- Carries a motor's power receptacle above the frame and covers the opening for its leads.
- Datum: the receptacle's axis on the frame's flat top; y runs rearward.
- Frame: lead opening 20 mm wide, from y 6.5 to 30.5. Earth screw at y −14.5. M4 threads at x ±15.3, y −8, 8 and 32. The flat is 56 mm wide.
- A steel key in a slot from y −9 to 5 stands 0.3 mm proud. It must not be able to work out.
- Receptacle: flange 44.5 mm square, M3 screws 34.9 mm apart, body 35 mm across. Solder cups end 12.5 mm below the flange, and 4 mm leads need 12 mm more to bend.
- Both joints have 1 mm rubber gaskets, to be squeezed by a fifth.
- The box must connect frame and receptacle electrically.
- At most 35 mm high; IP67; 6,000 a year.

Cups, bending room and floor add up to a box 27 mm high. It is 46 mm square, just larger than the receptacle's flange, with walls of about 2.5 to 3.5 mm and posts in the corners for the M3 screws.

The lead opening runs out behind that square. A low tail, 42 mm wide and 14.5 long, covers the rest and leaves 7 mm of sealing face behind the opening. Four screws go in from inside and two through the tail.

The floor is open for the leads and the earth screw, except for a 4 mm bar across it. The bar lies 0.5 mm above the key and shuts it in.

Small bosses, 0.8 mm high, stand on both joint faces. They stop the screws when the gaskets are squeezed from 1 mm to 0.8. Left unpainted, they also help the earth connection that the screws and their toothed washers make.

Toothed washers don't seal, so water that passes the M3 screws has to be stopped by the squeezed gasket between each boss and the inside of the box. The 20 mm squares that shape the posts leave 1.7 mm of gasket there, and still clear the floor screws and the receptacle's body. Squares of 18 mm would leave only 0.5 mm, which can't be counted on for IP67.

Die-cast A380 gives the posts, tail and bar in one shot. The joint faces are milled round the bosses, and draft opens the inside toward the top.

The model, in CadQuery:

```python
"""Connector box. z = 0 is its face on the lower gasket, 0.8 mm above the frame's flat top."""

import math

import cadquery as cq

PITCH = {2: 0.4, 3: 0.5, 4: 0.7, 5: 0.8, 6: 1.0, 10: 1.5, 12: 1.75}
TAP_DRILL = {2: 1.6, 3: 2.5, 4: 3.3, 5: 4.2, 6: 5.0, 10: 8.5, 12: 10.2}
CLEAR = {2: 2.2, 3: 3.4, 4: 4.5, 5: 5.5, 6: 6.6, 10: 11.0}
DIE_STOCK = 0.5
GASKET_GAP = 0.8


def square_of(half):
    return [(half, half), (-half, half), (-half, -half), (half, -half)]


LEAD_SLOT = (20, 24)
STATOR_KEY_Z = -136
BOX, BOX_HIGH, BOX_WALL, BOX_Z, BOX_TAIL = 46, 27, 3, -138, (42, 14.5, 4)
BOX_HOLES = [(x, y) for y in (-8, 8, 32) for x in (-15.3, 15.3)]
FLOOR_HOLES, TAIL_HOLES, TAIL_SINK = BOX_HOLES[:4], BOX_HOLES[4:], 8
BOX_FOOT, POST_TOP = 7, 5.4  # bare bosses pass through both gaskets: they set the squeeze, and earth box and shell to the frame
POWER_SHELL = dict(flange=44.5, holes=34.9, hole=3.7, barrel=38.1, high=21, mouth=33.6, back=35)  # coupling thread 1 1/2-18 UNEF


def drill_depth(size, thread):
    return thread + 1.6 * PITCH[size]


def tapped(part, places, size, depth):
    """A blind tapped hole at each place on the part's current workplane."""
    part = part.pushPoints(places).hole(size, depth)
    return part.pushPoints(places).hole(TAP_DRILL[size], drill_depth(size, depth))


BOX_POSTS, BOX_POST_THREAD = square_of(POWER_SHELL["holes"] / 2), 7.5
BOX_OPENING = (LEAD_SLOT[0] + 1, BOX - 2 * BOX_WALL - 2)
KEY_BAR = 4  # a bar across the floor's opening shuts the stator's key in its slot


def room_outline(z, inset):
    """The room's outline at height z, drawn in by the draft's inset."""
    wall, post = BOX / 2 - BOX_WALL + 0.3, BOX / 2 - 10  # posts, wide enough for the gasket to seal round their bosses
    end, side = wall - inset, post - inset
    outline = cq.Workplane("XY", origin=(0, 0, z)).moveTo(end, 1.5 - post)
    for c, s in ((1, 0), (0, 1), (-1, 0), (0, -1)):

        def turned(x, y):
            return (c * x - s * y, s * x + c * y)

        outline = (
            outline.lineTo(*turned(end, post - 1.5))
            .tangentArcPoint(turned(wall - 1.5, side), relative=False)
            .lineTo(*turned(post + 4, side))
            .tangentArcPoint(turned(side, post + 4), relative=False)
            .lineTo(*turned(side, wall - 1.5))
            .tangentArcPoint(turned(post - 1.5, end), relative=False)
        )
    return outline.close().val()


def box_casting():
    base, top = cq.Plane(origin=(0, 0, -DIE_STOCK)), BOX_HIGH + DIE_STOCK
    body = cq.Sketch().rect(BOX + 0.5, BOX + 0.5).vertices().fillet(2.5)
    casting = cq.Workplane(base).placeSketch(body).extrude(top + DIE_STOCK, taper=1)

    # the tail covers the rest of the lead opening
    tail_length = BOX_TAIL[1] + 5
    tail = cq.Sketch().rect(BOX_TAIL[0], tail_length).vertices().fillet(2)
    casting = casting.union(
        cq.Workplane("XY", origin=(0, BOX / 2 + BOX_TAIL[1] - tail_length / 2, -DIE_STOCK))
        .placeSketch(tail)
        .extrude(BOX_TAIL[2] + DIE_STOCK, taper=3)
    )

    draft = (top - BOX_WALL) * math.tan(math.radians(1.5))
    room = cq.Solid.makeLoft([room_outline(top, 0), room_outline(BOX_WALL, draft)], True)
    casting = casting.cut(cq.Workplane(obj=room))

    opening = (
        cq.Sketch()
        .rect(*BOX_OPENING)
        .push([(0, BOX_Z - STATOR_KEY_Z)])
        .rect(BOX, KEY_BAR, mode="s")
        .reset()
        .vertices()
        .fillet(2)
    )
    return casting.cut(cq.Workplane(base).placeSketch(opening).extrude(BOX_WALL + DIE_STOCK, taper=3))


# the gaskets' faces, milled round the bosses
box = box_casting().intersect(
    cq.Workplane("XY").box(2 * BOX, 2 * BOX, BOX_HIGH, centered=(True, True, False))
)
for z, places, boss in ((-GASKET_GAP, BOX_HOLES, BOX_FOOT), (BOX_HIGH, BOX_POSTS, POST_TOP)):
    box = box.union(
        cq.Workplane("XY", origin=(0, 0, z)).pushPoints(places).circle(boss / 2).extrude(GASKET_GAP)
    )

box = tapped(
    box.copyWorkplane(cq.Workplane("XY", origin=(0, 0, BOX_HIGH + GASKET_GAP))),
    BOX_POSTS,
    3,
    BOX_POST_THREAD,
)
box = (
    box.copyWorkplane(cq.Workplane("XY", origin=(0, 0, BOX_WALL)))
    .pushPoints(FLOOR_HOLES)
    .hole(CLEAR[4])
)
box = (
    box.copyWorkplane(cq.Workplane("XY", origin=(0, 0, BOX_TAIL[2])))
    .pushPoints(TAIL_HOLES)
    .cboreHole(CLEAR[4], TAIL_SINK, BOX_TAIL[2] - BOX_WALL)
)

result = box
```
